- What it does: passes a finger's press from the outside of a quadcopter's upper shell to a switch on the circuit board.
- Datum: top face of the board, on the switch's axis.
- Switch: body 5.2 mm square and 1.5 mm high; round plunger of 2 mm diameter, its end at 4.3 mm. Stroke 0.3 mm at 3.4 N, with its own return spring.
- Shell: a slot with round ends, 12.4 x 6.8 mm, centred on the switch. The collar round it ends 5.0 mm above the board; the outer skin lies at 7.1 mm.
- The closed shell must never press the switch, and the button must not fall out when the aircraft is turned over.
- The board, with the button on it, is fitted before the shell comes down.
- Dry outdoor use; 50,000 a year.

A press of only 0.3 mm leaves little room for stacked errors, so the button rides on the switch and not on the shell. A 3.9 mm boss with a 1.96 mm bore is pressed 2.2 mm down the plunger, and a shoulder in the bore takes the push. The boss ends 0.6 mm above the switch body, twice the stroke.

The cap is 12 x 6.4 mm, which leaves 0.2 mm all round in the slot. It stands 0.9 mm proud of the skin, so a finger finds it. Below the slot it widens to a 14 x 8.4 mm flange. The flange lies 0.4 mm under the collar, so the shell does not touch it. If the button lifts, the flange meets the collar long before the boss leaves the plunger.

It is moulded in red ABS, hollow from below with 1 mm side walls, and parted under the flange. A web on each side ties the boss to the cap.

CAD program (CadQuery, mm):

```python
"""Power button. The origin lies on the switch's axis, 42.2 mm below the top face of the board; z points up, out of the shell."""

import math
import cadquery as cq

WALL = 1.0
DRAFT = 0.6  # degrees, on the outside of the boss
PRESS = 0.08  # the boss takes half of this as its interference on the round plunger
BUTTON = (12, 6.4)
BUTTON_TOP = 50.2
BUTTON_STOP = 47.2
BUTTON_BOSS_D = 3.9
BUTTON_GRIP = 2.2
BUTTON_GAP = 0.4  # under its collar, so that the closed shells never press the switch
BUTTON_FLANGE = BUTTON_STOP - BUTTON_GAP
LEAD_IN = 0.3
BOARD = (29, 66, 1.0)
BOARD_Z = 41.2
BOARD_TOP = BOARD_Z + BOARD[2]
SWITCH = (5.2, 1.5, 4.3)
PLUNGER_D = 2


def tan(degrees):
    return math.tan(math.radians(degrees))


def peg(at, d, tip, root, draft=DRAFT):
    """An upright cone of diameter d at its tip, which thickens toward its root."""
    wide = d / 2 + abs(root - tip) * tan(draft)
    radii = (wide, d / 2) if root < tip else (d / 2, wide)
    return cq.Workplane(obj=cq.Solid.makeCone(*radii, abs(root - tip), cq.Vector(*at, min(tip, root))))


seat, bore, roof = BOARD_TOP + SWITCH[2], (PLUNGER_D - PRESS / 2) / 2, BUTTON_TOP - 1.2
foot = seat - BUTTON_GRIP

button = (
    cq.Workplane("XY", origin=(0, 0, BUTTON_FLANGE))
    .slot2D(*BUTTON, 90)
    .extrude(BUTTON_TOP - BUTTON_FLANGE)
    .faces(">Z")
    .edges()
    .fillet(0.7)
)
flange = (
    cq.Workplane("XY", origin=(0, 0, BUTTON_FLANGE))
    .slot2D(BUTTON[0] + 2, BUTTON[1] + 2, 90)
    .extrude(-WALL)
)

web = (BUTTON_BOSS_D - 0.9) / 2  # a web to each side of the boss
end, side = BUTTON[0] / 2 - 1, BUTTON[1] / 2 - 1
pocket = (
    cq.Workplane("XY", origin=(0, 0, BUTTON_FLANGE - WALL))
    .moveTo(-side, web)
    .lineTo(side, web)
    .lineTo(side, end - side)
    .threePointArc((0, end), (-side, end - side))
    .close()
    .extrude(BUTTON_TOP - BUTTON_FLANGE - 0.2, taper=1)
)

# bore with a lead-in, and a shoulder for the plunger's end
socket = (
    cq.Workplane("XZ")
    .polyline([
        (0, foot),
        (bore + LEAD_IN / 2, foot),
        (bore, foot + LEAD_IN),
        (bore, seat),
        (bore - 0.35, seat),
        (bore - 0.4, roof),
        (0, roof),
    ])
    .close()
    .revolve(360, (0, 0, 0), (0, 1, 0))
)

result = (
    button.union(flange)
    .cut(pocket)
    .cut(pocket.mirror("XZ"))
    .union(peg((0, 0), BUTTON_BOSS_D, foot, BUTTON_TOP - 1))
    .cut(socket)
)
```
